Plate between screw bearings, motor and belt case in an electric cylinder; 600 a year. Datum: screw axis and upper face, x toward the motor.

- Above: a bearing block's 58 mm nose, 14 mm deep. A 52 mm bearing cup reaches 18 mm down, on a 0.5 mm shim, and pushes down with 10.8 kN.
- Four M6 × 60 screws at (±28, ±28), heads below, pass this plate and the 35 mm block and need 16 mm of thread beyond.
- Shaft seal 40 × 7, from 19 to 26 mm down.
- Motor on top at x = 89.3: 70 mm pilot, 3 mm high, four M6 on a 90 mm circle. It shifts 3 mm to tension the belt. Its 39 mm pulley passes through.
- Below, 21 mm down: belt case, x −53 to 143, 106 wide. Six M5 at x −45, 45, 135, y ±46.5; 6 mm dowels at (−25, 46.5) and (90, −46.5). The large pulley, 85 mm across with its belt, rises 3.5 mm past this joint and is dished 68 mm wide.
- On top, a cable clip on one M5 screw, at (121.5, 47) or (121.5, −47) for left and right legs.

Everything here depends on bores and faces that agree, so I mill the plate from 6061-T6 in two set-ups. It follows the belt case's outline and is 21 mm thick.

From above, a 59 mm bore clears the nose and a 52 mm bore, 18.5 mm deep, takes cup and shim. Only 2.5 mm of plate is left below, too little for a 7 mm seal. A 66 mm boss therefore stands 5 mm out of the underside, inside the pulley's dish. It makes the cup's shelf 7.5 mm thick. The shelf hangs from a ring of metal between 59 and 66 mm across, where 10.8 kN pulls with 16 MPa. The cup presses about 8.5 mm inside the middle of that ring, so it also tips the shelf. Shelf and boss resist this as a hoop, with about 90 MPa at the lower edge of the seal's bore, well under the 240 MPa at which 6061-T6 may yield.

A bay 6 mm deep makes room for pulley and belt. The M6 heads sink 12.5 mm, which leaves 8.5 mm under them and 16.5 mm of thread beyond.

The motor's recess, its 48 mm window and its four screw holes are all lengthened by 3 mm. Pockets 10.2 mm wide keep square nuts from turning as they slide. Two M5 threads let one plate serve left and right legs. One dowel gets a round hole and the other a slot pointing at it, so scatter in their distance can't jam the joint.

CAD program (FreeCAD, mm):

```python
"""Motor plate. z = 0 is its joint with the belt case; the upper face, the brief's datum, lies at z = 21."""

import math
import FreeCAD as App
import Part
from FreeCAD import Vector

PITCH = {3: 0.5, 4: 0.7, 5: 0.8, 6: 1, 8: 1.25, 10: 1.5, 16: 2, 20: 2.5}  # ISO coarse threads
CORE = {3: 2.5, 4: 3.3, 5: 4.2, 6: 5, 8: 6.8, 10: 8.5, 16: 14, 20: 17.5}  # tap drills
CLEAR = {3: 3.4, 4: 4.5, 5: 5.5, 6: 6.6, 8: 9, 10: 11, 16: 18}
RUNOUT = 2  # pitches of drilled hole under a blind thread
LEAD_IN = 0.5
DOWEL_PLAY, DOWEL_SLIDE = 0.04, 1  # the second dowel of a pair stands in a slot: its play across, and its further room along
CASE_X0 = -53
CASE_X1 = 143
CASE_W = 106
CASE_EDGE = 1
BAY_L = 135
BAY_W = 82
BAY_R = 11
BAY_UP = 6
BAY_D = 94
CASE_SCREWS = [(x, y) for x in (-45, 45, 135) for y in (-46.5, 46.5)]
CASE_TAP_DEPTH = 11
CASE_DOWELS, CASE_DOWEL_D, CASE_DOWEL_DEPTH = [(-25, 46.5), (90, -46.5)], 6, 9
MOTOR_PLATE_H = 21
TIES = [(x, y) for x in (-28, 28) for y in (-28, 28)]
TIE_CBORE = 11
TIE_CBORE_H = 6.5
BEARING_D = 52
BEARING_SUNK = 18
NOSE_D, NOSE_H, NOSE_ROOM = 58, 14, 0.5  # the block reaches into the motor plate, so that one bore holds both cups
SHIM_T = 0.5
SEAL_D = 40
SEAL_BOSS_D = 66
SEAL_BOSS_H = 5
MOTOR_X = 89.29
MOTOR_PILOT_D = 70
MOTOR_PCD = 90
MOTOR_SCREWS = [(MOTOR_PCD / 2 * math.cos(math.radians(a)), MOTOR_PCD / 2 * math.sin(math.radians(a))) for a in range(45, 360, 90)]
MOTOR_SLIDE, MOTOR_WINDOW_D, MOTOR_RECESS_H, NUT_SLOT_W, NUT_SLOT_L, NUT_SLOT_H = 3, 48, 3.5, 10.2, 23, 6.5
MOTOR_RECESS_D = MOTOR_PILOT_D + 0.2
WRAP_CLIP_HOLE = 17
WRAP_X = 138.5
WRAP_Y = 47
WRAP_TAPS, WRAP_TAP_DEPTH = [(WRAP_X - WRAP_CLIP_HOLE, s * WRAP_Y) for s in (-1, 1)], 12  # one for a left leg, one for a right
UP = Vector(0, 0, 1)
DOWN = Vector(0, 0, -1)


def cut_corners(x0, x1, width, corner):
    y = width / 2
    return [(x1, corner - y), (x1, y - corner), (x1 - corner, y), (x0 + corner, y), (x0, y - corner), (x0, corner - y), (x0 + corner, -y), (x1 - corner, -y)]


def drill(points, z, direction, d, depth):
    return [Part.makeCylinder(d / 2, depth, Vector(x, y, z), direction) for x, y in points]


def bore(z, d, depth, lead_in=LEAD_IN):
    cone = Part.makeCone(d / 2 + lead_in, d / 2, lead_in, Vector(0, 0, z), DOWN)
    return drill([(0, 0)], z, DOWN, d, depth) + [cone]


def tap(points, z, direction, d, depth):
    return drill(points, z, direction, d, depth) + drill(points, z, direction, CORE[d], depth + RUNOUT * PITCH[d])


def slots(z, points, length, width, height, angle=0):
    r = width / 2
    c = (length - width) / 2
    wire = Part.Wire([
        Part.LineSegment(Vector(-c, -r, 0), Vector(c, -r, 0)).toShape(),
        Part.Arc(Vector(c, -r, 0), Vector(c + r, 0, 0), Vector(c, r, 0)).toShape(),
        Part.LineSegment(Vector(c, r, 0), Vector(-c, r, 0)).toShape(),
        Part.Arc(Vector(-c, r, 0), Vector(-c - r, 0, 0), Vector(-c, -r, 0)).toShape(),
    ])
    slot = Part.Face(wire).extrude(Vector(0, 0, height))
    slot.rotate(Vector(0, 0, 0), UP, angle)
    return [slot.translated(Vector(x, y, z)) for x, y in points]


def dowel_slot(dowels, d):
    """Length, width and angle of the second dowel's slot, which points at the first dowel."""
    (x0, y0), (x1, y1) = dowels
    width = d + DOWEL_PLAY
    return width + DOWEL_SLIDE, width, math.degrees(math.atan2(y1 - y0, x1 - x0))


def dowel_seats(dowels, d, depth):
    """In a piece's underside: the round hole places it, and the slot keeps it from turning."""
    length, width, angle = dowel_slot(dowels, d)
    return drill(dowels[:1], 0, UP, d, depth) + slots(0, dowels[1:], length, width, depth, angle)


CASE_OUTLINE = cut_corners(CASE_X0, CASE_X1, CASE_W, CASE_EDGE)


def belt_bay(z, height):
    bay = Part.makeBox(BAY_L, BAY_W, height, Vector(0, -BAY_W / 2, z))
    corners = [e for e in bay.Edges if e.BoundBox.ZLength > height / 2]
    bay = bay.makeFillet(BAY_R, corners)
    return bay.fuse(Part.makeCylinder(BAY_D / 2, height, Vector(0, 0, z))).removeSplitter()


MOTOR_SLOTS = [(MOTOR_X + x, y) for x, y in MOTOR_SCREWS]

corners = [Vector(x, y, 0) for x, y in CASE_OUTLINE]
plate = Part.Face(Part.makePolygon(corners + corners[:1])).extrude(Vector(0, 0, MOTOR_PLATE_H))
plate = plate.cut(belt_bay(0, BAY_UP))
plate = plate.fuse(Part.makeCylinder(SEAL_BOSS_D / 2, BAY_UP + SEAL_BOSS_H, Vector(0, 0, -SEAL_BOSS_H))).removeSplitter()

cuts = bore(MOTOR_PLATE_H, NOSE_D + 2 * NOSE_ROOM, NOSE_H + NOSE_ROOM)
# the lower cup centres the plate
cuts += bore(MOTOR_PLATE_H - NOSE_H - NOSE_ROOM, BEARING_D, BEARING_SUNK + SHIM_T - NOSE_H - NOSE_ROOM)
cuts += bore(MOTOR_PLATE_H - BEARING_SUNK - SHIM_T, SEAL_D, MOTOR_PLATE_H)
cuts += drill(TIES, 0, UP, CLEAR[6], MOTOR_PLATE_H)
cuts += drill(TIES, 0, UP, TIE_CBORE, BAY_UP + TIE_CBORE_H)
# the motor slides in these slots to tension the belt
cuts += slots(MOTOR_PLATE_H - MOTOR_RECESS_H, [(MOTOR_X, 0)], MOTOR_RECESS_D + MOTOR_SLIDE, MOTOR_RECESS_D, MOTOR_RECESS_H)
cuts += slots(0, [(MOTOR_X, 0)], MOTOR_WINDOW_D + MOTOR_SLIDE, MOTOR_WINDOW_D, MOTOR_PLATE_H)
cuts += slots(0, MOTOR_SLOTS, CLEAR[6] + MOTOR_SLIDE, CLEAR[6], MOTOR_PLATE_H)
cuts += slots(0, MOTOR_SLOTS, NUT_SLOT_L, NUT_SLOT_W, BAY_UP + NUT_SLOT_H)
cuts += tap(CASE_SCREWS, 0, UP, 5, CASE_TAP_DEPTH)
cuts += dowel_seats(CASE_DOWELS, CASE_DOWEL_D, CASE_DOWEL_DEPTH)
cuts += tap(WRAP_TAPS, MOTOR_PLATE_H, DOWN, 5, WRAP_TAP_DEPTH)
for tool in cuts:
    plate = plate.cut(tool)

result = plate.removeSplitter()
Part.show(result)
```
